This piece carries one wheel of a toy cart from the edge of its deck. One version must fit all four corners; 80,000 a year.

Take the deck's 4.4 mm fixing hole, at the top face, as datum. The hole passes M4. The deck is 3.5 mm thick and its edge is 7.4 mm outboard.

The axle lies 11.25 mm below the datum and points outboard. It does not turn. Its shank is 4.15 mm round with four flats, 3.5 mm across, at 45 degrees to the vertical. Its 9 mm flange seats 15.8 mm outboard, and 8.6 mm collars pull from the inner side at 11.1 mm.

The wheel's inner face can come to 15 mm when it wobbles, with a 10.4 mm recess round the axle. The table is 32.75 mm below the datum; keep 10 mm clear of it. Neighbouring pieces start 7.5 mm either side of the hole. Only the feet of the handle's uprights come nearer: 7.5 to 11 mm outboard, they swing over the rear brackets to 5.1 mm from the hole, and stop against them at both ends of the handle's travel. These stops are set for a bracket whose top is 3.5 mm above the datum and whose sides are 7.4 mm from the hole.

The wheel pushes up with 15 N, 22 mm outboard, or 30 N on an uneven table.

An L shape does it: a 3.5 mm top leg on the deck, held by one M4 screw and nut, and a leg down past the edge. One screw alone would let the bracket swivel, so a lip under the bend stands 0.1 mm off the deck's edge and squares it. The piece is symmetrical fore and aft, so it fits every corner.

The highest bending is at the screw hole: 15 N x 22 mm over 10.3 mm of net width gives about 16 MPa. At 30 N it is 32 MPa, still under the 40 or so at which ABS yields.

The leg's outer face is at 14.5 mm, clear of the wheel. A 9 mm boss reaches on to 15.8 mm inside the wheel's recess, which lengthens the axle's seat to 4.7 mm. The seat has 0.1 mm of play and a cone to lead the axle in.

It is injection moulded, with one slide for the boss and seat. A 10 mm notch cores out the bend. The leg ends 14.1 mm above the table.

The model, in FreeCAD:

```python
"""Bracket. The origin is the screw hole on the face that lies on the deck; the leg hangs at +x."""

import math
import FreeCAD as App
import Part
from FreeCAD import Vector

PITCH = 15
GAP = 0.2                        # between neighbouring pieces on the grid
UNIT = PITCH - GAP
PLATE = 3.5
HOLE_D = 4.4                     # passes an ISO 7045 M4 screw
LEAD_IN = 0.3
EDGE_R = 0.5
CORNER_R = 1
DRAFT = 1
DEEP_DRAFT = 0.6                 # the leg's long walls
LIP_PLAY = 0.1
LIP_X = UNIT / 2 + LIP_PLAY      # from the screw
LEG_X = LIP_X + PLATE
LEG_OUT = LEG_X + PLATE
AXLE_DROP = 0.75 * PITCH         # below the top of the deck
LEG_DROP = AXLE_DROP + UNIT / 2  # the leg's lower end
BEND_R = 3
NOTCH_W = 10
BRACKET_EDGE_R = 0.7
BOSS_D, BOSS_H = 9, 1.3          # lengthens the axle's seat and bears its flange
SEAT_PLAY = 0.1                  # round the axle's shank
AXLE_D, AXLE_FLATS = 4.15, 3.5
BORE_LEAD = 0.9                  # depth of the cone that leads the axle into the bracket


def axle_section(over=0):
    """The axle's round lands and four flats, made larger by over."""
    circle = Part.Circle(Vector(0, 0, 0), Vector(1, 0, 0), (AXLE_D + over) / 2)
    lands = Part.Face(Part.Wire(circle.toShape()))
    reach = (AXLE_FLATS + over) / math.sqrt(2)
    flats = Part.Face(Part.makePolygon([
        Vector(0, reach, 0), Vector(0, 0, reach), Vector(0, -reach, 0), Vector(0, 0, -reach), Vector(0, reach, 0)]))
    return lands.common(flats).Faces[0]


def edges_at(shape, *centres):
    """The edges of shape that have their middle at one of the centres."""
    return [e for e in shape.Edges if any(e.CenterOfMass.isEqual(c, 1e-4) for c in centres)]


def rectangle(x0, x1, width, z):
    """A level rectangle from x0 to x1, centred on the x axis."""
    y = width / 2
    return Part.makePolygon([
        Vector(x0, -y, z), Vector(x1, -y, z), Vector(x1, y, z), Vector(x0, y, z), Vector(x0, -y, z)])


lean, deep_lean = math.tan(math.radians(DRAFT)), math.tan(math.radians(DEEP_DRAFT))
half = UNIT / 2
seat = axle_section(SEAT_PLAY)

points = [(-half, 0), (LIP_X, 0), (LIP_X + PLATE * lean, -PLATE), (LEG_X, -PLATE),
          (LEG_X + (LEG_DROP - PLATE) * deep_lean, -LEG_DROP), (LEG_OUT, -LEG_DROP),
          (LEG_OUT, PLATE), (-half + PLATE * lean, PLATE)]
outline = Part.makePolygon([Vector(x, -UNIT, z) for x, z in points + points[:1]])
side = Part.Face(outline).extrude(Vector(0, 2 * UNIT, 0))
side = side.makeFillet(BEND_R, edges_at(side, Vector(LEG_OUT, 0, PLATE)))
side = side.makeFillet(EDGE_R, edges_at(side, Vector(LEG_X, 0, -PLATE)))

# the flanks lean in from the plane of the deck, upward and downward
foot, top = half - LEG_DROP * deep_lean, half - PLATE * lean
points = [(foot, -LEG_DROP), (half, 0), (top, PLATE), (-top, PLATE), (-half, 0), (-foot, -LEG_DROP)]
outline = Part.makePolygon([Vector(-2 * UNIT, y, z) for y, z in points + points[:1]])
end = Part.Face(outline).extrude(Vector(4 * UNIT, 0, 0))
end = end.makeFillet(CORNER_R, edges_at(end, Vector(0, foot, -LEG_DROP), Vector(0, -foot, -LEG_DROP)))
bracket = side.common(end).removeSplitter()

raised = [e for e in bracket.Edges if e.CenterOfMass.z > PLATE / 4]
upper = [e for e in raised if e.CenterOfMass.x < LEG_OUT - BEND_R - EDGE_R]
bend = [e for e in raised if not isinstance(e.Curve, Part.Line) and e.CenterOfMass.x > LEG_OUT - BEND_R - EDGE_R]
bracket = bracket.makeFillet(BRACKET_EDGE_R, upper + bend)

# the notch cores out the bend
spread = PLATE * lean
notch = Part.makeLoft([
    rectangle(LEG_X, LEG_OUT + PLATE, NOTCH_W, 0),
    rectangle(LEG_X - spread, LEG_OUT + PLATE + spread, NOTCH_W + 2 * spread, PLATE)], True, True)
bracket = bracket.cut(notch)

# the screw hole, countersunk at both ends
hole_r = HOLE_D / 2
bracket = bracket.cut(Part.makeCylinder(hole_r, PLATE))
bracket = bracket.cut(Part.makeCone(hole_r + LEAD_IN, hole_r, LEAD_IN))
bracket = bracket.cut(Part.makeCone(hole_r, hole_r + LEAD_IN, LEAD_IN, Vector(0, 0, PLATE - LEAD_IN)))

# the boss, and the seat that keys the axle
mouth = Vector(LEG_OUT + BOSS_H, 0, -AXLE_DROP)
inward = Vector(-1, 0, 0)
boss = Part.makeCone(BOSS_D / 2, BOSS_D / 2 + BOSS_H * lean, BOSS_H, mouth, inward)
bracket = bracket.fuse(boss).removeSplitter()
bracket = bracket.cut(seat.translated(mouth).extrude(Vector(-(BOSS_H + PLATE), 0, 0)))
bracket = bracket.cut(Part.makeCone(AXLE_D / 2 + LEAD_IN, AXLE_FLATS / 2 - LEAD_IN, BORE_LEAD, mouth, inward))

result = bracket.removeSplitter()
Part.show(result)
```
